A gearmotor drives a mower's track through a toothed plate. This part carries the plate on the motor's shaft. Positions are from the plate's middle plane, outboard positive.

- Plate: 20 mm thick, with a 60.4 mm hole.
- Shaft: 30 mm, with a shoulder 40 mm in diameter at -30 and its end at +19.
- Key: 8 × 7 × 40 mm with round ends, centred at -5, standing 3 mm out of the shaft.
- An M10 screw in the shaft's end pulls a 40 mm washer against this part.
- The gearbox nose, 80 mm in diameter, ends at -32.
- Torque: 224 N m at peak drive, and 300 N m if the brake closes on the move, both ways.
- Mud and water. 400 a year.

Torque through the key decides this part. At 16.5 mm radius, 300 N m is 18 kN on the key's side. The straight 32 mm of the key, 3 mm high, bears it with 190 MPa. S235 bar this thick yields at 215, so it holds, but with little in hand; a loose key would soon hammer the slot.

The hub is turned, 50 mm long, from the shaft's shoulder at -30 to +20. It ends 1 mm past the shaft, so the washer clamps the hub and not the shaft. It also stays 2 mm clear of the gearbox nose.

A 68 mm collar, 6 wide, sets the plate on its plane for welding. The bore and the 8 mm keyway, which reaches 18.3 mm from the axis, are cut after welding, so heat can't spoil the fit. Chamfers of 0.6 mm lead the shaft in.

CAD program (OpenSCAD, mm):

```openscad
// Sprocket hub.

$fn = 96;

WHEEL_T = 20;
HUB_D = 60;
SPROCKET_HUB_W = 50;
HUB_COLLAR = [68, 6];
SHAFT_D = 30;
SHAFT_KEY = [8, 7, 40];  // DIN 6885 key
SHAFT_KEYWAY = 18.3;

eps = 0.01;

// The outer side of a hub's half section, with a collar that the wheel plate lies against.
function hub_rim(low, high) =
    let (r = HUB_D / 2, collar = HUB_COLLAR[0] / 2, face = -WHEEL_T / 2)
    [
        [r - 1, low], [r, low + 1],
        [r, face - HUB_COLLAR[1]], [collar, face - HUB_COLLAR[1]],
        [collar, face], [r, face],
        [r, high - 1], [r - 1, high]
    ];

SPROCKET_HUB_Z = [WHEEL_T / 2 + 10 - SPROCKET_HUB_W, WHEEL_T / 2 + 10];

module keyway(width, reach, low, high) {
    translate([0, -width / 2, low - eps])
        cube([reach, width, high - low + 2 * eps]);
}

function plain_bore(d, low, high) = [
    [d / 2 + 0.6, high], [d / 2, high - 0.6],
    [d / 2, low + 0.6], [d / 2 + 0.6, low]
];

module hub() {
    low = SPROCKET_HUB_Z[0];
    high = SPROCKET_HUB_Z[1];

    difference() {
        rotate_extrude()
            polygon(concat(hub_rim(low, high), plain_bore(SHAFT_D, low, high)));
        keyway(SHAFT_KEY[0], SHAFT_KEYWAY, low, high);
    }
}

hub();
```
